The left wheel of an indoor robot hangs on a swinging arm that is also its gearbox, and this part is the arm's outer half. With the axle as datum and depths outboard from the arm's inner face, it holds a 13 × 5 mm bearing at 22 to 27 mm, two 2.5 mm gear pins ending at 21 mm (35.8 ahead and 4 below; 22.7 ahead and 8.3 above) and a 4 mm pivot pin 66 ahead and 15 below, where the wheel housing's wall begins at 23.2 mm; a lid meets it at 2 mm with 2.2 × 9.5 mm tapping screws 59.5 ahead and 4 below, 21 ahead and 19 below, 12.5 behind and 21.3 above, and 33.2 ahead and 23 above. Inside turn greased gears up to 17.7 mm deep, the largest 38.8 mm across on the axle, with a hub that reaches 20.5 mm; the wheel brings 63 N at 31.5 mm depth, a fixed stop meets the arm 26 mm above the axle, and 2,000 are wanted yearly.

Gear centres must hold while the wheel pulls on the bearing. With the arm's other bearing near the lid, the outer seat sees roughly 85 N. I use nylon with 30% glass, moulded, since it is stiff and keeps its grip on a pressed ring.

The shape is a tray 18 mm deep with 2 mm walls, its outline drawn tightly round axle, motor and pivot. The top is flat, 26 mm above the axle, so the stop bears on a line and not on a point. The bearing's boss stands outside the floor, which puts the bearing close under the wheel. Its seat is 12.96 mm, straight over the full 5 mm, for a press fit by the outer ring.

The pins press into holes of 2.475 mm. A boss outside the floor gives each its length, and the front pin has one inside as well. The four screw bosses are cored from outside, so no thick lump sinks or warps the tray.

The part in build123d (millimetres):

```python
"""Left gear case, drawn about the axle: x rearward, y up, z outboard from the arm's inner face."""

import math
from build123d import *

DRAFT = 0.6
LEAN = math.tan(math.radians(DRAFT))
RIB_ROOT = 0.8
PILOT_HARD = 1.9
ARM_X, ARM_T, ARM_WALL = 86, 20, 2  # from the robot's middle to the gear arm's inner face; the thickness of the arm and of its walls
PIVOT = (-66, -15)
MOTOR = (-44, 10)
STAGES = [(0.5, 12, 53), (0.6, 12, 48), (0.7, 15, 54)]  # module, pinion, wheel: 63.6 in all, with straight teeth throughout
GEAR_W = [(2.6, 6.1), (6.7, 10.7), (11.4, 17.4)]  # where each stage's wheel lies in the arm
GEAR_PIN = 2.5
PIVOT_PIN = 4
ARM_SCREWS = [(-59.5, -4), (-21, -19), (12.5, 21.3), (-33.2, 23)]
ARM_ROUNDS = [(*PIVOT, 6), (0, 0, 23), (8, 16, 10), (*MOTOR, 16)]  # the arm's outline is a band round these
IDLER_ANGLE = 160
BEARING = (6, 13, 5)  # 686
BEARING_W = (2, 22)
NOSE = (111.4, -77)  # the wheel housing beside the pivot: its outer face from the robot's middle, and its front end from the axle
CUT = Mode.SUBTRACT


def drawn(sketch, z0, z1, draft=DRAFT):
    """The sketch as a solid from z0 to z1 that narrows on its way by the draft."""
    solids = []
    for face in sketch.faces():
        solid = Solid.extrude(face.moved(Pos(0, 0, z0)), (0, 0, z1 - z0))
        if draft:
            walls = [f for f in solid.faces() if abs(f.normal_at().Z) < 0.01]
            solid = solid.draft(walls, Plane((0, 0, z0), z_dir=(0, 0, z1 - z0)), draft)
        solids.append(solid)
    return solids[0] if len(solids) == 1 else Compound(solids)


def pad(sketch, z0, z1, draft=DRAFT, mode=Mode.ADD):
    add(drawn(sketch, z0, z1, draft), mode=mode)


def spun(profile):
    """A solid turned about z from corners (r, z); a corner of four numbers is an arc through the first two to the last two."""
    with BuildSketch(Plane.XZ) as section:
        with BuildLine():
            for last, corner in zip(profile, profile[1:] + profile[:1]):
                ThreePointArc(last[-2:], corner[:2], corner[2:]) if len(corner) == 4 else Line(last[-2:], corner)
        make_face()
    return Solid.revolve(section.sketch.face(), 360, Axis.Z).rotate(Axis.Z, 90)


def turned(profile, mode=Mode.ADD):
    add(spun(profile), mode=mode)


def boss(d, z0, z1, draft=DRAFT, mode=Mode.ADD):
    """A round boss or cored hole, d across at z1 and wider by the draft at z0, where it starts."""
    turned([(0, z0), (d / 2 + abs(z1 - z0) * math.tan(math.radians(draft)), z0), (d / 2, z1), (0, z1)], mode)


def disc(d, z0, z1, mode=Mode.ADD):
    boss(d, z0, z1, 0, mode)


def bore(d, z0, z1):
    disc(d, z0, z1, CUT)


def pilot(d, mouth, floor, lead=0.4, mode=CUT):
    """A straight hole with a lead-in at its mouth."""
    turned([(0, mouth), (d / 2 + lead, mouth), (d / 2, mouth + math.copysign(lead, floor - mouth)), (d / 2, floor), (0, floor)], mode)


def seat(d, mouth, floor, land):
    """A cored hole that is straight for the land at its floor, and drafted from there to its mouth."""
    step, way = floor + math.copysign(land, mouth - floor), math.copysign(1, floor - mouth)
    wide = d / 2 + abs(mouth - step) * 2 * LEAN
    turned([(0, mouth), (wide + 0.3, mouth), (wide, mouth + 0.3 * way), (d / 2, step), (d / 2, floor), (0, floor)], CUT)


def inside_corners(part, least=49):
    """The edges at which two faces meet in an inside corner that turns by so many degrees at least."""
    normals, corners = {}, ShapeList()
    for face in part.faces():
        for edge in face.edges():
            normal = face.normal_at(edge @ 0.5)
            if edge in normals and normal.cross(normals[edge]).dot(edge % 0.5) < -math.sin(math.radians(least)):
                corners.append(edge)
            normals[edge] = normal
    return corners


def gear_centres():
    """Motor, first gear, idler and axle."""
    a, b, c = [module * (pinion + wheel) / 2 for module, pinion, wheel in STAGES]
    idler = Vector(c, 0).rotate(Axis.Z, IDLER_ANGLE)
    way = idler - Vector(MOTOR)
    first = Vector(MOTOR) + way.normalized().rotate(Axis.Z, -math.degrees(math.acos((a * a + way.length ** 2 - b * b) / (2 * a * way.length)))) * a
    return [MOTOR, (first.X, first.Y), (idler.X, idler.Y), (0, 0)]


def heading(a, b):
    return math.degrees(math.atan2(b[1] - a[1], b[0] - a[0]))


def band(rounds, inset=0):
    """The outline of a band round circles (x, y, r) that are listed anticlockwise."""
    rounds = [(x, y, r - inset) for x, y, r in rounds]
    normals = [math.radians(heading(a, b)) - math.acos((a[2] - b[2]) / math.dist(a[:2], b[:2])) for a, b in zip(rounds, rounds[1:] + rounds[:1])]
    on = lambda c, a: (c[0] + c[2] * math.cos(a), c[1] + c[2] * math.sin(a))
    with BuildSketch() as outline:
        with BuildLine():
            for k, c in enumerate(rounds):
                a, b = normals[k - 1], normals[k]
                ThreePointArc(on(c, a), on(c, a + (b - a) % (2 * math.pi) / 2), on(c, b))
                Line(on(c, b), on(rounds[(k + 1) % len(rounds)], b))
        make_face()
    return outline.sketch


(_, first, idler, _), floor = gear_centres(), ARM_T - ARM_WALL
shoulder, nose = BEARING_W[1] + BEARING[2], NOSE[0] - ARM_X - 2.4
with BuildPart() as case:
    pad(band(ARM_ROUNDS), ARM_WALL, ARM_T)
    pad(band(ARM_ROUNDS, ARM_WALL), ARM_WALL, floor, mode=CUT)
    boss(BEARING[1] + 4.4, ARM_T, shoulder + 1.5)
    with Locations(PIVOT):
        boss(8.8, floor, ARM_WALL)
        boss(8.6, ARM_T, nose)
    with Locations(first):
        boss(5.4, floor, GEAR_W[1][1] + 0.5)
    with Locations(*ARM_SCREWS):
        boss(4.8, floor, ARM_WALL)
    fillet(inside_corners(case.part), RIB_ROOT)
    seat(BEARING[1] - 0.04, floor, shoulder, BEARING[2])
    bore(BEARING[1] - 2, shoulder, shoulder + 2)
    with Locations(PIVOT):
        seat(PIVOT_PIN + 0.15, ARM_WALL, nose, 5)
    for place, mouth in ((first, GEAR_W[1][1] + 0.5), (idler, floor)):
        with Locations(place):
            boss(5.4, ARM_T, ARM_T + 2.2)
            pilot(GEAR_PIN - 0.025, mouth, ARM_T + 1, 0.2)
    with Locations(*ARM_SCREWS):
        pilot(PILOT_HARD, ARM_WALL, 10.3, 0.3)
        boss(2, ARM_T, 11.8, mode=CUT)

result = case.part
```
